A child opens this door in the nose of a toy quadcopter to change the battery, without tools. In a 1 m fall on the nose it must hold back the 18 g pack (0.18 J).

Datum: hinge axis, x along it, y rearward, z up; mm.

- Battery bay: mouth at y −6.3, outline 30.8 wide, z 1.8 to 18.1.
- Hinge: pin 1.5 across, between lugs 10.4 apart.
- Latch: a fixed bridge from y −2.1 to 0.5, underside z 18.25, reached through a gap 9 wide.
- Pack: 26 wide, z 2.6 to 10.6; front face at y −7.7, or −9.7 for the longest.
- Foam cushion, 18 x 9.2 x 5, to be held in front of the pack.
- The pack's lead loops forward to y −15.4.
- Opens 108°; lets air to the pack.
- 60,000 a year.

The latch has to bend at every battery change, which suits PP. Door, knuckle and catch are one moulding.

The door is a cap 10.1 mm deep with 0.8 mm walls, which leaves room for the lead. Seven upright slots let air in.

The catch is 8.2 mm wide and thins from 1.15 mm at its root, so that it bends evenly. Its 1 mm barb hooks about 0.85 mm behind the bridge. Bent that far over 7 mm, the root strains by at most 3 % (1.5 x 1.15 x 0.85 / 7²). The barb's face is square, so a thrown pack can't cam it open; a press on the door's top frees it. Its back is a ramp, for shutting.

Two ribs 17 mm apart pinch the 18 mm cushion, and lips hold it down. The ribs end at y −9.7, where they stop the longest pack.

CAD program (build123d, mm):

```python
"""Battery door. A vented cap; its origin is on the hinge."""

from math import radians, tan
from build123d import *

WALL = 0.8
DRAFT, SHUT_DRAFT = 1, 3  # of walls, and of faces on which the mould shuts
SLIDE_DRAFT = 0.55
CELL_L = 60
BAY_W, BAY_MOUTH, BAY_REAR, BAY_FLOOR, BAY_TOP, BAY_ROUND = 30.8, -37.3, 22.2, -18.5, -2.2, 1.5
CELL_END_PLAY = 2
CELL_FRONT = BAY_REAR - WALL - 0.1 - CELL_L
CUSHION_SIZE = (18, 9.2, 5)  # the foam is wedged between the door's ribs
HINGE_Y = -31
HINGE_Z = -20.3
HINGE_D = 1.5
KNUCKLE_W = 10
KNUCKLE_R = 1.7
KNUCKLE_RAMP = 7
DOOR_FRONT, DOOR_GAP, DOOR_RIB_X = -47.5, 0.1, 9
VENT_W, VENT_PITCH, VENT_COUNT, VENT_Z, VENT_SHORT = 1.2, 3.6, 7, (-16, -5.8), 5.2
TONGUE_W = 8.2
TONGUE_T = 1.15
CATCH_Y = -30.5
BARB_H, BARB_L, BARB_LAND, BARB_PLAY = 1, 2.6, 0.4, 0.15  # its square face holds the cell's blow; a press on the door's top frees it
BASE = (Align.CENTER, Align.CENTER, Align.MIN)


def slope(angle):
    return tan(radians(angle))


def post(d, z0, z1, draft=SLIDE_DRAFT):
    """A round post or hole, d across at z0, that narrows toward z1."""
    with BuildPart() as shape:
        with Locations(Plane((0, 0, z0), x_dir=(1, 0, 0), z_dir=(0, 0, z1 - z0))):
            if draft:
                Cone(d / 2, d / 2 - abs(z1 - z0) * slope(draft), abs(z1 - z0), align=BASE)
            else:
                Cylinder(d / 2, abs(z1 - z0), align=BASE)
    return shape.part


def block(xs, ys, z0, z1, draft=0):
    """A rib, pad or window that spans xs and ys at z0 and narrows toward z1."""
    with BuildPart() as shape:
        with BuildSketch(Plane.XY.offset(z0)):
            with Locations((sum(xs) / 2, sum(ys) / 2)):
                Rectangle(abs(xs[1] - xs[0]), abs(ys[1] - ys[0]))
        extrude(amount=abs(z1 - z0), dir=(0, 0, 1 if z1 > z0 else -1), taper=draft)
    return shape.part


def about(middle, size):
    return middle - size / 2, middle + size / 2


DOOR_RIM = BAY_MOUTH - DOOR_GAP - HINGE_Y
DOOR_BOTTOM, DOOR_TOP = BAY_FLOOR - HINGE_Z, BAY_TOP - HINGE_Z
BARB_Y = CATCH_Y - HINGE_Y + BARB_PLAY
KNUCKLE_ROOT = KNUCKLE_W - 2 * DOOR_RIM * slope(SHUT_DRAFT) - 0.1


def tongue_plan(width, tip):
    """The catch or the knuckle seen from above: both narrow away from the door."""
    with BuildSketch() as plan:
        front = DOOR_RIM - KNUCKLE_RAMP - 0.5
        half = [width / 2 - (y - DOOR_RIM) * slope(SHUT_DRAFT) for y in (front, tip)]
        Polygon((-half[0], front), (half[0], front), (half[1], tip), (-half[1], tip), align=None)
    return plan.sketch


def knuckle_eye(side):
    """Half of the hole for the door's pin: it narrows to the middle."""
    return Plane.YZ * post(HINGE_D + 0.25, side * (KNUCKLE_W / 2 + 0.1), 0)


rim, depth, middle = Plane.XZ.offset(-DOOR_RIM), BAY_MOUTH - DOOR_GAP - DOOR_FRONT, (DOOR_BOTTOM + DOOR_TOP) / 2
with BuildPart() as door:
    with BuildSketch(rim):
        with Locations((0, middle)):
            RectangleRounded(BAY_W, DOOR_TOP - DOOR_BOTTOM, BAY_ROUND + 0.3)
    extrude(amount=depth, taper=DRAFT)
    fillet(door.edges().group_by(Axis.Y)[0], BAY_ROUND - 0.1)
    with BuildSketch(rim):
        with Locations((0, middle)):
            RectangleRounded(BAY_W - 2 * WALL, DOOR_TOP - DOOR_BOTTOM - 2 * WALL, BAY_ROUND + 0.3 - WALL)
    extrude(amount=depth - WALL, taper=DRAFT, mode=Mode.SUBTRACT)
    with BuildSketch(rim):
        for k in range(VENT_COUNT):
            length = VENT_SHORT if k == VENT_COUNT // 2 else VENT_Z[1] - VENT_Z[0]
            with Locations(((k - VENT_COUNT // 2) * VENT_PITCH, VENT_Z[0] - HINGE_Z + length / 2)):
                SlotOverall(length, VENT_W, rotation=90)
    extrude(amount=depth, mode=Mode.SUBTRACT)
    with BuildSketch(rim.offset(depth - WALL / 2)):  # two ribs with lips clasp the cushion and stop the longest cell
        with Locations(*[(s * DOOR_RIB_X, DOOR_BOTTOM + 0.6) for s in (1, -1)]):
            Rectangle(WALL + 0.2, CUSHION_SIZE[2], align=(Align.CENTER, Align.MIN))
        with Locations(*[(s * (DOOR_RIB_X - 0.3), DOOR_BOTTOM + 0.4 + CUSHION_SIZE[2]) for s in (1, -1)]):
            Rectangle(2 * WALL, WALL + 0.1, align=(Align.CENTER, Align.MIN))
    extrude(amount=CELL_FRONT - CELL_END_PLAY - DOOR_FRONT - WALL / 2, dir=(0, 1, 0), taper=SLIDE_DRAFT)
    with Locations(rim):  # a pad backs the catch's root
        add(block(about(0, TONGUE_W), (DOOR_TOP - TONGUE_T, DOOR_TOP - WALL + 0.05), 0, depth - WALL + 0.1, -DRAFT))
    with BuildPart():  # the catch tapers, so that it bends evenly
        with BuildSketch(Plane.YZ):
            Polygon((DOOR_RIM, DOOR_TOP - TONGUE_T), (BARB_Y + BARB_L, DOOR_TOP - WALL + 0.1), (BARB_Y + BARB_L, DOOR_TOP - 0.1), (BARB_Y + BARB_LAND, DOOR_TOP + BARB_H),
                    (BARB_Y, DOOR_TOP + BARB_H), (BARB_Y, DOOR_TOP + 0.07), (DOOR_RIM, DOOR_TOP), align=None)
        extrude(amount=TONGUE_W, both=True)
        extrude(tongue_plan(TONGUE_W, BARB_Y + 3), amount=2 * DOOR_TOP, mode=Mode.INTERSECT)
    with BuildPart():  # the knuckle
        with BuildSketch(Plane.YZ):
            Polygon((DOOR_RIM - KNUCKLE_RAMP, DOOR_BOTTOM + 0.3), (DOOR_RIM, -0.1), (0, -0.2), (0, KNUCKLE_R - 0.15), (DOOR_RIM, KNUCKLE_R - 0.05), (DOOR_RIM, DOOR_BOTTOM + 0.4), align=None)
            Circle(KNUCKLE_R - 0.15)
        extrude(amount=KNUCKLE_W, both=True)
        extrude(tongue_plan(KNUCKLE_ROOT, 3), amount=DOOR_TOP, both=True, mode=Mode.INTERSECT)
        add([knuckle_eye(1), knuckle_eye(-1)], mode=Mode.SUBTRACT)

result = door.part
```
